The frame tubes of a pipeline trencher are steel mill pipe, 324 mm outside with a 6 mm wall, and the diameter can be 1 % out either way. Near each end a cross bulkhead is welded to two such tubes, and a roller on it can push up with 25 kN midway between them, so 12.5 kN enters each thin wall. Design the part that keeps the tube round beside the bulkhead. It sits on the tube 140 mm from the bulkhead, centre to centre. It lives in seawater; four are needed each year.

A thin tube goes oval where a plate pushes on it locally, and a ring round the outside resists that without closing the bore. I cut it by laser from 12 mm S355, the tube's own kind of steel, so it needs only fillet welds.

The hole is 327.5 mm. Pipe at the top of its tolerance measures 327.2 mm, so the ring still slides on; a nominal pipe is tacked against one side and the weld fills the rest, 3.5 mm at most. Pipe at the bottom of its tolerance measures 320.8 mm and would leave 6.7 mm there, too wide for a fillet on a 6 mm wall, so on such pipe the ring is centred, with 3.4 mm all round. Either way the fillet's leg is made longer by the gap.

The outside is 380 mm, which leaves a band 26 mm deep. Its bending stiffness about the tube's axis is 12 × 26.25³/12 = 18,000 mm⁴. The bare 6 mm wall has 18 mm⁴ per millimetre of length, so the ring does the work of about a metre of wall.

The model, in build123d:

```python
"""Tube rib. Keeps a main tube round next to its bulkhead."""

from build123d import *

def pipe_hole(d):
    """The hole for a mill pipe, which is sold 1 % over or under its size; DN150 gets the 170.5 of EN 1092-1."""
    return d + (2 if d < 100 else 2.5 if d < 200 else 3.5)


MAIN_D = 324
THIN_T = 12
DECK_Z = 190


def holes(spots, d):
    with Locations(*spots):
        Circle(d / 2, mode=Mode.SUBTRACT)


d = 2 * DECK_Z
t = THIN_T
bore = pipe_hole(MAIN_D)
spots = ()
hole = 0

with BuildPart() as p:
    with BuildSketch(Plane.XZ):
        Circle(d / 2)
        if bore:
            holes([(0, 0)], bore)
        if spots:
            holes(spots, hole)
    extrude(amount=t / 2, both=True)

result = p.part
```
